A steel control panel, 114 mm wide and 241 high, needs a dark, wipeable face with a scale for its speed knob. Positions are leftward and up from the lower right corner; along the right and top edges the steel bends away over the last 2.4 mm. Three rocker switches with 22.2 × 28.2 mm cutouts and 26 × 32 mm rims sit at 21, 56 and 91, height 184. Two buttons, in 16.2 mm holes with 19.5 mm rims, are at (21, 121) and (56, 121). A timer in a 45.2 mm square cutout, with a 62 mm frame, is at (56, 52). The knob is at (91, 121): its shaft's hole is 9.2 mm, its skirt 24 mm across, and it turns 270 degrees, evenly about the top. Gloves and grinding dust rub the face; 300 a year.

Printing plates or a cutting die would be hard to pay off on 300 pieces, so one laser both cuts and marks this part. It is black polycarbonate film, 0.5 mm thick, glued to the panel.

The film starts 2.4 mm from the right edge, where the steel becomes flat, because glued over the bend it would lift. On the other three sides it stays 0.5 mm inside the edge, so at the top a strip of 1.9 mm overhangs the bend unglued. Every opening is 0.6 mm larger a side than the steel's, so the film needn't be placed exactly, and the rockers' rims still cover it by 1.3 mm.

Eleven ticks, 27 degrees apart, span the knob's 270 degrees. They run from 15 to 18 mm radius, 3 mm outside the skirt, so the knob never hides them. They are engraved 0.3 mm deep, which outlasts ink under gloves. But the film is black right through, so bare grooves would be black on black and hard to read. Before the film is glued on, the grooves are therefore filled with white paint and the face is wiped clean; the paint lies below the surface, where gloves don't rub it. It is a water-based acrylic, because solvents can crack polycarbonate.

CAD program (build123d, mm):

```python
"""Panel overlay."""

from build123d import *

BOX_W = 114
BOX_H = 241
SHEET = 1.21
SHEET_R = 1.2
BEND = SHEET + SHEET_R
OVERLAY_T = 0.5
PANEL_X, PANEL_PITCH = -56, 35
PANEL_XS = [PANEL_X + k * PANEL_PITCH for k in (-1, 0, 1)]
ROCKER_Z, BUTTON_Z, TIMER_Z = 184, 121, 52
ROCKER_CUT, TIMER_CUT, BUTTON_HOLE, POT_HOLE = (22.2, 28.2), 45.2, 16.2, 9.2
TICK_FROM, TICK_TO, TICKS, DIAL = 15, 18, 11, 270


def rounded(corners, plane=Plane.XY):
    """A polygon; a third number is that corner's radius."""
    with BuildSketch(plane, mode=Mode.PRIVATE) as outline:
        Polygon(*[c[:2] for c in corners], align=None)
        for x, y, *radius in corners:
            if radius:
                fillet(outline.vertices().sort_by_distance((x, y, 0))[0], radius[0])
    return outline.sketch


def panel_cutouts(extra=0):
    with BuildSketch(mode=Mode.PRIVATE) as cutouts:
        with Locations(*[(x, ROCKER_Z) for x in PANEL_XS]):
            Rectangle(ROCKER_CUT[0] + extra, ROCKER_CUT[1] + extra)
        with Locations((PANEL_XS[0], BUTTON_Z)):
            Circle((POT_HOLE + extra) / 2)
        with Locations(*[(x, BUTTON_Z) for x in PANEL_XS[1:]]):
            Circle((BUTTON_HOLE + extra) / 2)
        with Locations((PANEL_X, TIMER_Z)):
            Rectangle(TIMER_CUT + extra, TIMER_CUT + extra)
    return cutouts.sketch


TICK_ANGLES = [90 + DIAL / 2 - k * DIAL / (TICKS - 1) for k in range(TICKS)]


def overlay_outline():
    with BuildSketch(mode=Mode.PRIVATE) as outline:
        add(rounded([(-BOX_W + 0.5, 0.5), (-BEND, 0.5), (-BEND, BOX_H - 0.5), (-BOX_W + 0.5, BOX_H - 0.5)]))
        add(panel_cutouts(1.2), mode=Mode.SUBTRACT)
    return outline.sketch


with BuildPart() as overlay:
    extrude(overlay_outline(), OVERLAY_T, dir=(0, 0, 1))
    with BuildSketch(Plane.XY.offset(OVERLAY_T)):
        with Locations((PANEL_XS[0], BUTTON_Z)), PolarLocations((TICK_FROM + TICK_TO) / 2, TICKS, TICK_ANGLES[-1], DIAL, endpoint=True):
            Rectangle(TICK_TO - TICK_FROM, 0.4)
    extrude(amount=-0.3, mode=Mode.SUBTRACT)  # filled with white water-based acrylic paint

result = overlay.part
```
